A steel pinion with 27 teeth of module 0.4 and 20 degree pressure angle moves a microscope's slide carriage sideways by 70 mm, and this part passes the drive to the carriage. Taking the pinion's axis and the carriage's flat underside as datum, with the carriage at home, M2 threads in that underside lie 9.1 mm behind the axis, 23.5 mm to the near side and 42.5 mm to the far side; the pinion's teeth reach from 0.2 to 4.4 mm below the underside; and the carriage travels 45 mm near and 25 mm far. The stage leaves 4.2 mm of height under the carriage, and a rail foot stands 12.7 mm behind the axis. A pupil forcing the knob at its stop puts 41 N on the teeth, the near end comes out beyond the stage where hands and ethanol reach it, and 20,000 a year are wanted.

Brass C360 runs well against a steel pinion and cuts cleanly. The rack is sawn from flat bar, its teeth are cut, and it is nickel plated because one end travels out into the open.

Its length is the 70 mm of travel plus 12 mm, so the pinion is still 5.5 mm from one end and 6.5 mm from the other at the stops.

The bar is 3.2 mm high and leaves 1 mm over the stage. The two M2 screws are therefore countersunk from below: a pan head 1.6 mm high would drag. From tooth tip to back it measures 7.5 mm, which stops 0.2 mm short of the rail foot.

The screws stand 3.7 mm behind the pitch line, where almost 1 mm of metal remains between the countersink and the tooth roots. Each tooth gap is 0.05 mm wider than half the pitch, for backlash.

The model, in build123d:

```python
"""Cross rack, with the carriage at home.

The origin is on the floor under the microscope's optical axis, with +x to the back, +y to the far side and +z up.
The pinion's axis stands at x = 40, y = -56.5, and the carriage's underside lies at z = 148.4.
"""

from math import acos, pi, radians, sin, tan
from build123d import *

ADD = Mode.ADD
CUT = Mode.SUBTRACT
UP = (0, 0, 1)
FAR = (0, 1, 0)
SINK = {2: 4.5, 3: 6.7}  # countersinks for ISO 10642
MODULE, BACKLASH = 0.4, 0.05
STALK = (40, -56.5)
X_TEETH = 27
X_RACK_Y = (-88, -6)
X_RACK_Z = (145.2, 148.4)


def outline(corners):
    """A face from corners (x, y) or (x, y, radius)."""
    if sum(a[0] * b[1] - b[0] * a[1] for a, b in zip(corners, corners[1:] + corners[:1])) < 0:
        corners = corners[::-1]
    marks = []
    for before, here, after in zip(corners[-1:] + corners[:-1], corners, corners[1:] + corners[:1]):
        at = Vector(here[:2])
        a, b = (Vector(before[:2]) - at).normalized(), (Vector(after[:2]) - at).normalized()
        r, half = here[2] if len(here) > 2 else 0, acos(a.dot(b)) / 2
        marks.append((at + a * r / tan(half), at + (a + b).normalized() * (r / sin(half) - r), at + b * r / tan(half)) if r else (at, None, at))
    edges = []
    for (start, middle, end), following in zip(marks, marks[1:] + marks[:1]):
        edges += [Edge.make_three_point_arc(start, middle, end)] if middle is not None else []
        edges.append(Edge.make_line(end, following[0]))
    return Face(Wire(edges))


def pad(face, start, end, draft=0, on=Plane.XY, mode=ADD):
    """Extrudes a face from one height to another; with draft it narrows toward the end."""
    way = (0, 0, abs(end - start))
    solids = [Solid.extrude_taper(f, way, draft) if draft else Solid.extrude(f, way) for f in face.faces()]
    add([(s if end > start else s.mirror(Plane.XY)).moved(on.location * Pos(0, 0, start)) for s in solids], mode=mode)


def revolved(profile):
    """Corners (diameter, height) or (diameter, height, radius), turned about z."""
    return Solid.revolve(outline([(d / 2, *rest) for d, *rest in profile]).moved(Plane.XZ.location), 360, Axis.Z)


def hole(at, along, d, depth, sink=None, ream=None):
    return {"at": tuple(at), "along": tuple(along), "d": d, "depth": depth, **({"countersink": sink} if sink else {}), **({"ream": ream} if ream else {})}


def seat(h, lift=0):
    """Where a screw stands in a hole, with its head so far above the mouth."""
    return Plane(origin=h["at"], z_dir=-Vector(h["along"])).location * Pos(0, 0, lift)


def drill(holes):
    tools = []
    for h in holes:
        d, depth = h.get("ream", h["d"]), h["depth"]
        mouth = h.get("countersink", h.get("tap", d))
        upper = [(mouth, -h["tap_depth"]), (d, -h["tap_depth"])] if "tap" in h else [(mouth, 0), (d, (d - mouth) / 2)] if mouth > d else []
        tools.append(revolved([(0, 1), (mouth, 1), *upper, (d, -depth), (0, -depth - 0.3 * d)]).moved(seat(h)))
    add(tools, mode=CUT)


def rack_gaps(start, end):
    return range(int((start + 1) / (pi * MODULE)), int((end - 1) / (pi * MODULE)) + 1)


def rack(start, end, back):
    """A rack along x with its pitch line on y = 0, teeth toward +y and a gap at x = 0."""
    step, flank, corners = pi * MODULE, tan(radians(20)), []
    gap = lambda y: step / 4 + BACKLASH / 2 + y * flank
    for k in rack_gaps(start, end):
        corners += [(k * step + way * gap(y), y) for way, y in ((-1, MODULE), (-1, -1.25 * MODULE), (1, -1.25 * MODULE), (1, MODULE))]
    return outline([(start, -back), (start, MODULE), *corners, (end, MODULE), (end, -back)])


X_RACK_LINE = STALK[0] + MODULE * X_TEETH / 2
X_RACK_SCREWS = [(X_RACK_LINE + 3.7, y) for y in (X_RACK_Y[0] + 8, X_RACK_Y[1] - 8)]
X_RACK_BACK = 7.1
X_RACK_HOLES = [hole((x, y, X_RACK_Z[0]), UP, 2.4, 4, SINK[2]) for x, y in X_RACK_SCREWS]

with BuildPart() as bar:
    pad(rack(X_RACK_Y[0] - STALK[1], X_RACK_Y[1] - STALK[1], X_RACK_BACK), *X_RACK_Z, on=Plane(origin=(X_RACK_LINE, STALK[1], 0), x_dir=FAR, z_dir=UP))
    drill(X_RACK_HOLES)

result = bar.part
```
